Two small servo motors in a robot's arm drive toothed belts, and each needs a mount that lets the belt be tensioned. One design should serve both, turned over for the second: 1,200 a year.

From the motor's axis, with the belt running roughly along x:
- Motor: 60 mm square flange, 7 mm thick; 50 mm pilot, 3 mm high; M5 x 12 screws on a 70 mm circle at 45°; 1.15 kg.
- Three posts, 13 to 14 mm across, with M5 screws at (41, 14), (41, -14) and (-41, 6). The second motor's posts are mirrored, so its third is at (-41, -6).
- The next motor's side stands 33 mm away in y. On the other side the arm's wall curves in: it is 32 mm away at x = 36, and 30.5 mm at x = 50.

The motor must shift at least 3 mm along x. The fitter pulls it with a spring balance while he tightens the screws. The belt pulls up to 128 N, and motor torque peaks at 1.8 N m.

A flat plate does this job. It is laser-cut from S235, its motor holes are drilled and tapped in a jig, and it is tumbled and zinc plated.

The thickness is 5 mm: an M5 x 12 screw through the 7 mm flange has just that much left for its thread. Steel holds such a short thread better than aluminium would.

The plate is 100 x 60 mm, so its edge stays 3 mm clear of the next motor. The corners are cut back, to stay 2 mm clear of the arm's wall. A 50.2 mm hole takes the pilot.

Three slots, 5.5 mm wide, let the plate move 4 mm along the belt. They sit 41 mm out, beyond the motor's 30 mm flank, where a key reaches their screws. A 6 mm hole at (41, 0) takes the spring balance's hook, so the pull acts through the motor's axis. The outline and holes work either way up.

The model, in CadQuery:

```python
"""Motor plate."""

import math
import cadquery as cq

CLEARANCE = {3: 3.4, 4: 4.5, 5: 5.5, 6: 6.6, 8: 9}


def polar(radius, angle, centre=(0, 0)):
    return centre[0] + radius * math.cos(math.radians(angle)), centre[1] + radius * math.sin(math.radians(angle))


def bolt_circle(diameter, count, start=0, centre=(0, 0)):
    return [polar(diameter / 2, start + 360 * k / count, centre) for k in range(count)]


MOTOR_200 = dict(frame=60, flange=7, pilot=50, circle=70, screw=5, shaft=11, shaft_l=30, body=54, brake=29, key=None)
MOTOR_PLATE_T, MOTOR_PLATE_SIZE, MOTOR_PLATE_CORNER, SLOT_TRAVEL = 5, (100, 60), (14, 8), 4
MOTOR_PLATE_SLOTS = [(41, 14), (41, -14), (-41, 6)]
HOOK_AT, HOOK_D = (41, 0), 6  # a spring balance pulls here while the slots' screws are tightened


def motor_holes(motor):
    return bolt_circle(motor["circle"], 4, 45)


def make_motor_plate():
    (length, width), (run, cut) = MOTOR_PLATE_SIZE, MOTOR_PLATE_CORNER
    corners = [(length / 2, width / 2 - cut), (length / 2 - run, width / 2), (run - length / 2, width / 2), (-length / 2, width / 2 - cut)]
    return (
        cq.Workplane("XY")
        .polyline(corners + [(x, -y) for x, y in corners[::-1]])
        .close()
        .extrude(MOTOR_PLATE_T)
        .edges("|Z")
        .fillet(4)
        .faces(">Z")
        .workplane(origin=(0, 0, 0))
        .hole(MOTOR_200["pilot"] + 0.2)
        .pushPoints(MOTOR_PLATE_SLOTS)
        .slot2D(SLOT_TRAVEL + CLEARANCE[5], CLEARANCE[5])
        .cutThruAll()
        .pushPoints(motor_holes(MOTOR_200))
        .hole(5)
        .pushPoints([HOOK_AT])
        .hole(HOOK_D)
    )


result = make_motor_plate()
```
